Swivel pin of a mower's front caster; it also tells a sensor when the mower is lifted. Heights in mm from the lower face of the fixed plastic sleeve in which it runs.
- Sleeve: bore 10.1, from 0 to 24. The stem turns endlessly and may drop by 16, no further. On the ground it carries the mower's weight on the sleeve's lower face.
- A plastic fork grips it between -23 and -2 and must not slip.
- A spring, 13.5 across, pushes down on it from a ceiling at 53.5. The spring's lower end is at 41, on a clip 1 mm thick for an 8 mm groove.
- A magnet, 6 x 10, sits at the very top, as near that ceiling as is safe. Its field must reach a sensor above.
- Worst landing, at the axle 69 below and 20 behind the swivel axis: 160 N up with 60 N rearward.
- Splash water and grit from below.
- 20,000 a year.

The landing bends the stem at the sleeve's mouth with 160 × 20 + 60 × 69 = 7,300 N mm. In a journal of 9.94 mm that is 76 MPa, well within stainless 304. This steel also draws little of the magnet's field into itself, which carbon steel would do.

A collar, 15 mm across and 2 mm thick, takes the weight on the sleeve's lower face and covers the bore's mouth against grit. Below it a 10 mm spigot, 21 mm long, is knurled for the fork.

The clip's groove lies at 40, which is 16 mm above the sleeve's top, so the clip ends the drop exactly there and carries the spring too. The stem ends at 52, with 1.5 mm left under the ceiling. A hole of 6.15 mm, 10 mm deep, takes the magnet in glue and stops just short of the groove.

A pin with one collar suits cold heading: little metal is wasted. Knurl and groove are rolled, and only the journal is ground.

The part in CadQuery (millimetres):

```python
"""Caster stem. Z is the height above the ground: the sleeve's lower face, from which the brief measures, lies at 109."""

import cadquery as cq

MAGNET_D = 6
LONG_MAGNET_L = 10
GLUE_GAP = 0.15
CASTER_DROP = 16
FORK_TOP = 107
STEM_D, STEM_FOOT, STEM_COLLAR_D, STEM_TOP = 10, 86, 15, 161
SLEEVE_FOOT = 109
SLEEVE_TOP = 133
STEM_CLIP_Z = SLEEVE_TOP + CASTER_DROP

r, spigot, collar, groove = STEM_D / 2 - 0.03, STEM_D / 2, STEM_COLLAR_D / 2, 4
stem = (  # its spigot is knurled
    cq.Workplane("XZ")
    .polyline([
        (0, STEM_FOOT), (spigot - 0.5, STEM_FOOT), (spigot, STEM_FOOT + 0.5), (spigot, FORK_TOP),
        (collar, FORK_TOP), (collar, SLEEVE_FOOT), (r, SLEEVE_FOOT), (r, STEM_CLIP_Z), (groove, STEM_CLIP_Z),
        (groove, STEM_CLIP_Z + 1.05), (r, STEM_CLIP_Z + 1.05), (r, STEM_TOP - 1), (r - 0.5, STEM_TOP), (0, STEM_TOP),
    ])
    .close()
    .revolve(360, (0, 0, 0), (0, 1, 0))
    .faces(">Z")
    .workplane(origin=(0, 0, STEM_TOP))
    .hole(MAGNET_D + GLUE_GAP, LONG_MAGNET_L)
)

result = stem
```
